A conveyor crosses the catch basin of a filling machine and has to be carried at both of the basin's end walls. Design the support for one end; turned over, it should serve the other.

Datum: the end wall's outer face, front edge and top edge. The wall is 4 mm stainless. Its top edge runs level from the front to 412 mm back, where an ear rises 38 mm.

The conveyor lies across the wall. Two of its brackets, each 36 mm wide with a 4 mm foot, are held by M8 x 12 screws from above. These stand 27 mm outside the wall's face, 35 and 407 mm from the front. The rear foot ends at 420 mm. Each bracket brings 500 N down, which may act as far out as the bracket's edge, at 45 mm.

It gets wet daily. 120 a year.

The conveyor needs a flat shelf outside the wall, with threads in it. A single 8 mm plate of 304 gives both. It is laser cut, drilled and tapped, and welded along the wall's top edge.

Eight millimetres is one diameter of thread for the M8 screws, which reach just that far through the 4 mm feet. Taking a 60 mm strip of plate for each bracket, 500 N at 45 mm makes 500 × 45 / 640 = 35 MPa. The wall under it is the weaker: 60 mm of it, 4 thick, has 160 mm³, and from its middle the lever is 47 mm, so it bears 500 × 47 / 160 = 147 MPa, where 304 yields at 210. The weld runs along both sides of the wall, and on along the ear, as a seam on the outside alone would be bent open at its root.

The plate is 62 mm wide: 4 lie on the wall and 58 stand out, with the screws 27 mm out. It is 436 mm long. If it stopped at the ear, the rear screw would have only 1 mm of plate behind its thread. So the inner 4 mm are notched away from 412 mm on, and the rest passes outside the ear and under the whole rear foot.

The outline is flat and plain on both faces, so turned over it fits the other end.

The model, in build123d:

```python
"""Basin sill. Notched for the wall's ear. Origin: 27 outside the wall's outer face, 541 behind its front edge and 4 above its top edge, in the plate's middle plane; x points outward, y to the rear."""

import math
from build123d import *

X, Y, Z = Vector(1, 0, 0), Vector(0, 1, 0), Vector(0, 0, 1)
SIDES = (-1, 1)
CUT = Mode.SUBTRACT


def at(point, way=Z, x=None):
    """The place whose z axis points along way, and whose x axis along x."""
    return Plane(Vector(point), x_dir=x or (Y if abs(Vector(way).X) > 0.9 else X), z_dir=way).location


def outline(points):
    """A face through corners (u, v) or (u, v, radius)."""
    corners, ends = [Vector(p[0], p[1]) for p in points], []
    for k, (p, here) in enumerate(zip(points, corners)):
        if len(p) < 3 or not p[2]:
            ends.append([here])
            continue
        back, ahead = (corners[k - 1] - here).normalized(), (corners[(k + 1) % len(points)] - here).normalized()
        half = math.acos(back.dot(ahead)) / 2
        leg = p[2] / math.tan(half)
        ends.append([here + back * leg, here + (back + ahead).normalized() * (p[2] / math.sin(half) - p[2]), here + ahead * leg])
    edges = []
    for before, this in zip(ends[-1:] + ends, ends):
        if (this[0] - before[-1]).length > 1e-6:
            edges.append(Edge.make_line(before[-1], this[0]))
        if len(this) == 3:
            edges.append(Edge.make_three_point_arc(*this))
    return Face(Wire(edges))


def prism(axis, points, a, b, mode=Mode.ADD):
    """An outline extruded from a to b along an axis. Its corners are (y, z) for X, (x, z) for Y and (x, y) for Z."""
    plane, way = {"X": (Plane.YZ, X), "Y": (Plane.XZ, Y), "Z": (Plane.XY, Z)}[axis]
    extrude(Pos(way * min(a, b)) * plane.location * outline(points), abs(b - a), dir=way, mode=mode)


def boss(points, way, d, length, mode=Mode.ADD):
    """Round bosses that rise from the points along way."""
    with Locations(*[at(p, way) for p in points]):
        Cylinder(d / 2, length, align=(Align.CENTER, Align.CENTER, Align.MIN), mode=mode)


def drill(points, way, d, depth):
    """Holes that go in at the points along way; tapped holes are drawn at the thread's diameter."""
    boss(points, way, d, depth, CUT)


BASIN_FRONT = -541
BASIN_SIDE_T = 4
SHELF_FRONT = -129
SILL_W, SILL_T, SILL_REAR = 62, 8, -105
LOOP_Y, LOOP_R = -320, 165  # the conveyor's middle line and half width
BRACKET_HOLE = 21

half, notch = SILL_W / 2, (BASIN_SIDE_T - SILL_W / 2, SHELF_FRONT)
with BuildPart() as sill:
    prism("Z", [(-half, BASIN_FRONT, 3), (half, BASIN_FRONT, 3), (half, SILL_REAR, 3), (notch[0], SILL_REAR), notch, (-half, notch[1])], -SILL_T / 2, SILL_T / 2)
    drill([(0, LOOP_Y + s * (LOOP_R + BRACKET_HOLE), -SILL_T / 2) for s in SIDES], Z, 8, SILL_T)

result = sill.part
```
